- Strengthens the side of a hollow grab tine, on its inner face, where the closed box gives way to an open window in the back.
- Datum: axis of the cylinder's rod pin, tine open; x outward, z up.
- Side plates: 8 mm steel, 102 mm apart inside, about 80 mm deep here.
- Back strip, 6 mm: its inner face has a 396 mm radius about (-78, -379). It starts at 66° from the x direction, seen from that centre; before that comes the window.
- Inner strip: its face in the box has a 360 mm radius about (-73, -416).
- The cylinder's eye, 54 mm across and 94 mm long, turns on the rod pin.
- The window's edge runs from the back strip's start toward (14, 48).
- Load: 4.5 kN m of bending at the strip's start, shared by two sides, thousands of times a year.
- 600 a year, welded in.

Two 8 mm sides alone would bear 4.5 kN m / (16 × 80²/6) = 264 MPa, just where the back strip's weld ends. Another 8 mm of S355 on each side doubles the thickness there. It is laser-cut and flat.

The shape fills the depth between the two strips, so it also backs up their seams. On the back it runs 16° along the strip, about 110 mm, then steps out by the strip's 6 mm. The strip butts against that step, and its end weld lands on double thickness.

From the step it continues 66 mm into the window along the side's edge, so the plate does not change thickness at the same place as the box.

Its straight end passes 32 mm from the rod pin's axis. The eye's radius is 27 mm, so 5 mm stays free; the eye is too long to pass between two doublers.

The model, in build123d:

```python
"""Doubler. It lies inside each side, between the strips, and runs from the closed box into the window, where the back strip butts on its step; about the rod pin, drawn flat: y is the brief's z, and z runs across the tine."""

import math
from build123d import *

ROD_PIN = Vector(580, 481)
SIDE_T = 8
STRIP_T = 6
CROWN = Vector(594, 529)
BACK_CENTRE, BACK_R, BACK_FROM = Vector(502, 102), 402, 66  # the window ends at this angle
DOUBLER_RISE, DOUBLER_BACK, DOUBLER_BELLY = 66, 50, (60, 74)  # it bridges the window's end: its length there, and its corners' angles on the strips
TIP_H = 65
BELLY_CENTRE, BELLY_R = Vector(507, TIP_H), 354


def bearing(v):
    return math.degrees(math.atan2(v.Y, v.X))


with BuildPart() as doubler:
    with BuildSketch():
        with BuildLine():
            back = CenterArc(BACK_CENTRE - ROD_PIN, BACK_R - STRIP_T, DOUBLER_BACK, BACK_FROM - DOUBLER_BACK)
            belly = CenterArc(BELLY_CENTRE - ROD_PIN, BELLY_R + STRIP_T, DOUBLER_BELLY[0], DOUBLER_BELLY[1] - DOUBLER_BELLY[0])
            butt = PolarLine(back @ 1, STRIP_T, BACK_FROM)
            edge = PolarLine(butt @ 1, DOUBLER_RISE, bearing(CROWN - ROD_PIN - butt @ 1))
            Line(edge @ 1, belly @ 1)
            Line(belly @ 0, back @ 0)
        make_face()
    extrude(amount=SIDE_T, dir=(0, 0, 1))

result = doubler.part
```
